This link joins a robot's shoulder to its elbow; the axes are parallel and 735 mm apart. Measure outward from the robot's mid-plane.

The shoulder reducer ends at 116 mm, with a 170 mm pilot and twelve M12 threads on 136 mm. The elbow reducer ends at 130 mm, with a 125 mm pilot and ten M10 threads on 90 mm. Both need a grease port on their axis.

A 22 mm cable bundle comes in from outside at the shoulder, runs protected to the elbow and must be clipped on the way. It carries 400 V, and its earth wire needs an M5 screw in the link.

Past each end of travel, 40 mm shoulder buffers, 72 mm out and 151 mm from the axis, wait 19 mm beside the link's centreline. The elbow's 30 mm stop pins, 134 to 156 mm out, circle its axis at 114 mm and must meet the link too.

At each axis's zero, a 6 mm gauge blade must drop into the link and its neighbour at once. The neighbours' slots lie on the link's centreline: the shoulder's 141 mm from its axis toward the elbow, 21 to 48 mm out; the elbow's 108 mm from its axis toward the shoulder, in a face 83 mm out.

Peak torque is 3,500 N m at the shoulder and 1,500 at the elbow. Stiffness comes before weight. 300 a year.

Stiffness and an inner cable way point to a hollow iron casting. Ductile iron is more than twice as stiff as aluminium, and sand suits 300 a year.

The shaft is eight-sided with 7 mm walls, about 190 mm wide and 96 mm deep at mid-length. There 3,500 N m over roughly 157 cm³ gives 22 MPa. It is widest at the parting, so both halves draw.

Large openings in the outer wall, over each hub, let the bundle in and a socket reach the reducer bolts. Two 62 mm windows in the inner wall give access to the clip screws.

A lug on the shoulder hub, 42 mm wide at its root and 38 mm where it meets them, stops against the buffers, and a smaller one below the elbow meets the pins.

The two seats must be parallel, so both are bored in one set-up. The casting carries a tooling lug on each flank to hold it down, and these are milled off afterwards.

CAD program (build123d, mm):

```python
"""Lower arm."""

from collections import namedtuple
from functools import cache
from math import cos, radians, sin, sqrt, tan
from build123d import *

LOWER_ARM = 735
DRAFT = 1.2
SLOPE = tan(radians(DRAFT))
ARM2_X = 116
ZERO_W, ZERO_DEPTH = 6, 4  # one gauge blade drops into both slots of an axis at its zero
ARM_ROWS = [(0, 164, 108, 178, 223, 123), (130, 173, 94, 187, 244, 114), (250, 177, 77, 196, 257, 103),
            (400, 178, 67, 200, 260, 95), (600, 174, 66, 191, 244, 91), (LOWER_ARM - 12, 163, 73, 178, 219, 90)]
ARM_PARTING, ARM_WALL, ARM_BACK, ARM_BEVEL = 205, 7, 14, 20
ARM_WINDOW_D, ARM_WINDOWS = 62, [(0, 236), (0, 483)]
HUB2_D, HUB2_X, HUB3_D, HUB3_X = 232, 86, 146, 127
TOOLING_Z, TOOLING_Y, TOOLING_L, TOOLING_W, TOOLING_T = 500, 93.3, 26, 24, 12  # a lug on each flank holds the casting down, and is milled off
ARM_CLIP_X, ARM_CLIPS, ARM_EARTH = 246, [(20, z) for _, z in ARM_WINDOWS], (-22, ARM_WINDOWS[0][1])
ARM3_X = 130
GROOVE_R, GROOVE_DEPTH, GROOVE_FLARE, GROOVE_TIP = 1.6, 2.2, 7, 0.5
WAYS = {"+X": (1, 0, 0), "-X": (-1, 0, 0), "+Y": (0, 1, 0), "-Y": (0, -1, 0), "+Z": (0, 0, 1), "-Z": (0, 0, -1)}
ACROSS = {"+X": "+Y", "-X": "-Y", "+Y": "-X", "-Y": "+X", "+Z": "+X", "-Z": "+X"}
PITCH = {3: 0.5, 4: 0.7, 5: 0.8, 6: 1, 8: 1.25, 10: 1.5, 12: 1.75, 16: 2}
CLEAR = {3: 3.4, 4: 4.5, 5: 5.5, 6: 6.6, 8: 9, 10: 11, 12: 13.5, 16: 18}
MIDDLE = [(0, 0)]
UP = (Align.CENTER, Align.CENTER, Align.MIN)
CUT = Mode.SUBTRACT
Cut = namedtuple("Cut", "kind name places size depth core lead pitch hole", defaults=(0, 0, 0, 0))


def on(way, level, points=MIDDLE, frame=Location()):
    """Places on the face that looks along way at that level; points are the other two coordinates."""
    k = "XYZ".index(way[1])
    return [frame * Plane((*p[:k], level, *p[k:]), WAYS[ACROSS[way]], WAYS[way]).location for p in points]


def at(way, level, a=0, b=0):
    return on(way, level, [(a, b)])[0]


def ring(d, count, start=0.0, centre=(0, 0)):
    """Points evenly spaced on a circle."""
    turns = [radians(start + 360 * k / count) for k in range(count)]
    return [(centre[0] + d / 2 * cos(t), centre[1] + d / 2 * sin(t)) for t in turns]


def bored(name, places, d, depth, core=0, lead=0):
    """A flat-bottomed round seat; core is open already, lead is the chamfer of a fit."""
    return Cut("bore", name, places, d, depth, core, lead)


def groove_flank(d):
    """One side of the groove on +x: where its root arc ends, where its flank ends, and where its tip arc leaves the rim."""
    up, out = (Vector(1, 0).rotate(Axis.Z, GROOVE_FLARE + quarter) for quarter in (0, 90))
    root = Vector(d / 2 - GROOVE_DEPTH + GROOVE_R, 0) + out * GROOVE_R
    beside = root + out * GROOVE_TIP
    flank = up * (sqrt((d / 2 + 0.02 - GROOVE_TIP) ** 2 - beside.dot(out) ** 2) - beside.dot(up))
    return root, root + flank, beside + flank + (beside + flank).normalized() * GROOVE_TIP


def zero_slot(place, length, name="zero slot"):
    return pocket(name, [place * Pos(0, 0, 1)], length, ZERO_W, ZERO_W / 2, ZERO_DEPTH + 1)


def pocket(name, places, length, width, radius, depth):
    return Cut("pocket", name, places, (length, width, radius), depth)


def drilled(name, places, d, depth):
    return Cut("drill", name, places, d, depth)


def tapped(name, places, d, depth, pitch=0):
    pitch = pitch or PITCH[d]
    return Cut("tap", name, places, d, depth, pitch=pitch, hole=depth + 2.5 * pitch)


def outline(points, plane=Plane.XY):
    """A sketch through corners (a, b) or (a, b, radius)."""
    area = sum(p[0] * q[1] - p[1] * q[0] for p, q in zip(points, [*points[1:], points[0]]))
    with BuildSketch(plane) as shape:
        Polygon(*[p[:2] for p in points][:: 1 if area > 0 else -1], align=None)
        for a, b, radius in (p for p in points if len(p) > 2):
            fillet(shape.vertices().sort_by_distance((a, b))[0], radius)
    return shape.sketch


def both_sides(half):
    """Corners of an outline from those of its right half."""
    return [*half, *((-p[0], *p[1:]) for p in half[::-1] if p[0])]


def rounded(plane, length, width, radius, centre=(0, 0)):
    with BuildSketch(plane) as shape:
        with Locations(centre):
            RectangleRounded(length, width, radius)
    return shape.sketch


def spin(points, place=Location(), mode=Mode.ADD):
    """Revolves corners (radius, z) about the Z of place, in the part that is being built."""
    revolve(place * outline(points, Plane.XZ), Axis.Z.located(place), mode=mode)


def disc(d, z0, z1, places=(Location(),), mode=Mode.ADD):
    with Locations(*places), Locations((0, 0, z0)):
        Cylinder(d / 2, z1 - z0, align=UP, mode=mode)


def room(cut):
    """What one feature takes away, with its mouth on z = 0."""
    if cut.kind in ("face", "pocket"):
        with BuildPart() as taken:
            with BuildSketch():
                if not isinstance(cut.size, tuple):
                    Circle(cut.size / 2)
                elif cut.kind == "face":
                    Rectangle(*cut.size)
                elif cut.size[1] > 2 * cut.size[2]:
                    RectangleRounded(*cut.size)
                else:
                    SlotOverall(*cut.size[:2])
            extrude(amount=cut.depth if cut.kind == "face" else -cut.depth)
        return taken.part
    r = cut.size / 2
    if cut.kind in ("spigot", "groove"):
        with BuildPart() as taken:
            with BuildSketch():
                if cut.kind == "groove":
                    root, flank, tip = groove_flank(cut.size)
                    with BuildLine():
                        mirror([Line(root, flank), RadiusArc(flank, tip, -GROOVE_TIP), Line(tip, (r + 1, 0))], Plane.XZ)
                        ThreePointArc(root, (r - GROOVE_DEPTH, 0), (root.X, -root.Y))
                    make_face()
                else:
                    Circle(cut.core / 2)
                    Circle(r, mode=CUT)
            extrude(amount=-cut.depth)
        return taken.part
    points = [(0, 0), *([(r + cut.lead, 0), (r, -cut.lead)] if cut.lead else [(r, 0)]), (r, -cut.depth)]
    if cut.hole:
        r -= cut.pitch / 2 or 0.1
        points += [(r, -cut.depth), (r, -cut.hole)]
    point = r * tan(radians(20)) if cut.kind != "bore" and r <= 12.5 else 0
    with BuildPart() as taken:
        spin([*points, (0, points[-1][1] - point)])
    return taken.part


def machine(cuts):
    """Takes the features out of the part that is being built."""
    for holes in (False, True):
        rooms = [(room(cut), cut.places) for cut in cuts if (cut.kind in ("drill", "tap", "ream")) == holes]
        if rooms:
            add([place * taken for taken, places in rooms for place in places], mode=CUT)


LUG2_W, LUG2_X, LUG2_Z, LUG3_X, LUG3_Z = 42, 62, 146, 140, LOWER_ARM - 118  # the lower arm's lugs


def arm_section(row, wall=0, half=False):
    """Eight-sided, and widest at the parting."""
    z, inner, inner_w, x0, x1, w = row
    side = [(inner + wall, inner_w - wall / 2), (x0 + wall / 2, w - wall - (ARM_PARTING - x0) * SLOPE), (ARM_PARTING + wall / 2, w - wall),
            (x1 - wall / 2, w - wall - (x1 - ARM_PARTING) * SLOPE), (x1 + ARM_BACK - wall, w - ARM_BEVEL - wall / 2)]
    rest = [(side[-1][0], 0), (side[0][0], 0)] if half else [(x, -y) for x, y in side[::-1]]
    return outline(side + rest, Plane.XY.offset(z))


def egg(x, z, r, stretch):
    """A circle about a hub, drawn out toward the shaft."""
    points = [Vector(x, a, z + b + stretch * (b / r) ** 2 * (b * stretch > 0)) for a, b in ring(2 * r, 24, -75)]
    return Face(Wire([Edge.make_spline(points, periodic=True, parameters=list(range(25)))]))


def arm_body(wall):
    """The shaft with its round ends, and the blends into both hubs."""
    with BuildPart() as body:
        loft([arm_section(row, wall) for row in ARM_ROWS])
        for row, way in ((ARM_ROWS[0], -1), (ARM_ROWS[-1], 1)):
            revolve(arm_section(row, wall, half=True), Axis((0, 0, row[0]), (way, 0, 0)), 180)
        for z, x, r, stretch in ((0, 134, HUB2_D / 2 + 1.3, 58), (LOWER_ARM, 146, HUB3_D / 2 + 1.3, -40)):
            loft([egg(x, z, r - 1.3 * wall, 0), egg(183 + wall, z, r + 2 - 1.3 * wall, stretch)])
    return body.part


AXIS3 = at("+X", 0, 0, LOWER_ARM)
HUB_OPENINGS = {"Shoulder": (0, 82), "Elbow": (LOWER_ARM, 56)}  # z and radius; for the bolts and the harness


@cache
def arm_skin():
    with BuildPart() as skin:
        add(arm_body(0))
        spin([(0, HUB2_X), (HUB2_D / 2, HUB2_X, 2), (HUB2_D / 2 + 1, 134), (0, 134)], at("+X", 0))
        spin([(0, HUB3_X), (HUB3_D / 2, HUB3_X, 2), (HUB3_D / 2 + 1, 146), (0, 146)], AXIS3)
        extrude(rounded(Plane.YZ.offset(178), LUG2_W, 27, 6, (0, LUG2_Z)), LUG2_X - 178, taper=DRAFT)
        extrude(rounded(Plane.YZ.offset(176), 30, 36, 5, (0, 124)), HUB2_X + 4 - 176, taper=DRAFT)
        extrude(rounded(Plane.YZ.offset(176), 22, 32, 4, (0, LUG3_Z)), LUG3_X - 176, taper=DRAFT)
        extrude(rounded(Plane.YZ.offset(ARM_PARTING), 2 * (TOOLING_Y + TOOLING_L), TOOLING_W, 6, (0, TOOLING_Z)), TOOLING_T / 2, both=True, taper=3)
    return skin.part


@cache
def arm_core():
    with BuildPart() as core:
        add(arm_body(ARM_WALL))
        disc(20, 0, 30, on("+X", ARM_CLIP_X, ARM_CLIPS), CUT)
        disc(14, -2, 30, [at("+X", ARM_CLIP_X, *ARM_EARTH)], CUT)
        for place in on("+X", 0, ARM_WINDOWS):
            spin([(0, 150), (ARM_WINDOW_D / 2 - 1, 150), (ARM_WINDOW_D / 2 + 0.6, 195), (0, 195)], place)
        for z, r in HUB_OPENINGS.values():
            spin([(0, 208), (r + 1, 208), (r - 2, 285), (0, 285)], at("+X", 0, 0, z))
        spin([(0, HUB2_X - 20), (103, HUB2_X - 20), (105, HUB2_X), (104.4, ARM2_X - 6, 2), (24, ARM2_X - 6), (22, ARM2_X + 6, 2), (0, ARM2_X + 6)], at("+X", 0))
        spin([(0, HUB3_X - 20), (18, HUB3_X - 20), (20, HUB3_X), (18, ARM3_X + 6, 2), (0, ARM3_X + 6)], AXIS3)
    return core.part


ARM2_BOLTS = ring(136, 12)
ARM3_BOLTS = ring(90, 10)
HUB2_SEAT, HUB3_SEAT = 132, 144
ARM_CUTS = [
    bored("reducer 2 seat", on("-X", ARM2_X - 6), 170, 6, core=36, lead=1),
    bored("reducer 3 seat", on("-X", HUB3_X, [(0, LOWER_ARM)]), 125, ARM3_X - HUB3_X, core=30, lead=0.5),
    zero_slot(at("-X", LUG2_X, 0, LUG2_Z) * Rot(0, 0, 90), 32), zero_slot(at("-X", LUG3_X, 0, LUG3_Z) * Rot(0, 0, 90), 40),
    bored("earth seat", [at("-X", ARM_CLIP_X - 3, *ARM_EARTH)], 15, 3),
    bored("bolt seats 2", on("+X", HUB2_SEAT + 3, ARM2_BOLTS), 20, 3),
    bored("bolt seats 3", on("+Z", HUB3_SEAT + 3, ARM3_BOLTS, AXIS3), 17, 3)]
TOOLING_LUGS = both_sides([(TOOLING_Y + TOOLING_L / 2 + 2, TOOLING_Z)])
ARM_TRIM = [pocket("tooling lugs", on("-X", ARM_PARTING - TOOLING_T / 2 - 0.2, TOOLING_LUGS), TOOLING_L + 4, TOOLING_W + 14, 6, TOOLING_T + 0.6)]
ARM_PORTS = [at("-X", ARM2_X + 6), at("-X", ARM3_X + 6, 0, LOWER_ARM)]
ARM_HOLES = [drilled("bolts 2", on("-X", ARM2_X, ARM2_BOLTS), CLEAR[12], 20), drilled("bolts 3", on("-Z", ARM3_X, ARM3_BOLTS, AXIS3), CLEAR[10], 18),
             tapped("grease plugs", ARM_PORTS, 10, 15, pitch=1), tapped("clips", on("-X", ARM_CLIP_X, ARM_CLIPS), 6, 30), tapped("earth", [at("-X", ARM_CLIP_X, *ARM_EARTH)], 5, 10)]
skin = arm_skin()
core = arm_core()
cuts = ARM_CUTS + ARM_TRIM + ARM_HOLES

with BuildPart() as piece:
    add(skin)
    add(core, mode=CUT)
    machine(cuts)

result = piece.part
```
